Removable acrylic side panels cover a robot's cabinet. Each hangs on four catches in its rounded corners and is pulled straight off sideways. One catch design must serve all eight places, which makes 320 a year.

Datum: the middle of the steel post's outer face; "out" is away from the post, "endward" toward the nearer end of the robot.
1. An M5 cap screw for each catch stands in the post 7 mm endward, one 110 mm above the datum and one 110 mm below. The screws of the front and rear posts are 549 mm apart. Each head is 8.5 mm across and 5 mm high, and carries the panel's weight.
2. A disc magnet, 10 × 3 mm, goes into the catch and holds it against the post.
3. The panel's inner corner is a cylinder of radius 87.5 mm. Its axis is parallel to the post, 35 mm away from the endward side and 55 mm behind the post's face.
4. A panel weighs 1.4 kg with its catches. Two catches may have to carry all of it.
5. The catch stays on the panel. Indoors, 0 to 45 °C.

The catch fills the space between a flat post and a curved panel, so it is a block with one curved face. At 320 a year a mould does not pay. Printing in PA12 powder gives the curve and both pockets in one step.

The block is 30 × 30 mm on the post. Its outer face has the panel's radius of 87.5 mm and is bonded to it over the whole area. The load is small: 1.4 × 9.81 / 2 = 7 N a catch.

The screw head enters a straight hole of 10 mm, 6 mm deep, so the panel hangs on the head yet slides off sideways. An 11 mm mouth guides it on. Heat sets the hole's width: from 20 to 45 °C, acrylic outgrows the steel frame by 549 × (70 − 12) × 10⁻⁶ × 25 = 0.8 mm. The front and rear holes together give 10 − 8.5 = 1.5 mm; holes of 9.2 mm give only 0.7 mm, and the panel jams on its screws. The magnet's pocket is 10.3 mm across and 3 mm deep, which sets the magnet flush against the post. Top and bottom halves are alike, so the same piece fits every corner.

The model, in CadQuery:

```python
"""Panel catch. Bonded in a side panel's corner: it hangs on a screw head in the post, and its magnet holds it there. The origin is on the post's axis at the screw's height, 20 mm behind the outer face; y runs endward and z out."""

import cadquery as cq

WIDTH, LENGTH, CORNER = 550, 655, 95
TUBE = 40
POST_X, POST_Y = 215, 267.5
PANEL_T = 4
PANEL_INSET = 3.5
CATCH = (30, 30)
CATCH_Y = 7
CATCH_MAGNET = (10, 3)

HALF = TUBE / 2

block = cq.Workplane("XY", origin=(0, 0, HALF)).box(CATCH[0], CATCH[1], TUBE, centered=(True, True, False))

screw_head = (
    cq.Workplane("XZ", origin=(0, CATCH_Y, HALF))
    .polyline([(0, 0), (11 / 2, 0), (10 / 2, 1), (10 / 2, 6), (0, 6)])
    .close()
    .revolve(360, (0, 0, 0), (0, 1, 0))
)

magnet = (
    cq.Workplane("XY", origin=(0, -CATCH_Y, HALF))
    .circle((CATCH_MAGNET[0] + 0.3) / 2)
    .extrude(CATCH_MAGNET[1])
)

result = (
    cq.Workplane("YZ")
    .center(LENGTH / 2 - CORNER - POST_Y, WIDTH / 2 - CORNER - POST_X)
    .circle(CORNER - PANEL_INSET - PANEL_T)
    .extrude(CATCH[0] / 2, both=True)
    .intersect(block)
    .cut(screw_head)
    .cut(magnet)
)
```
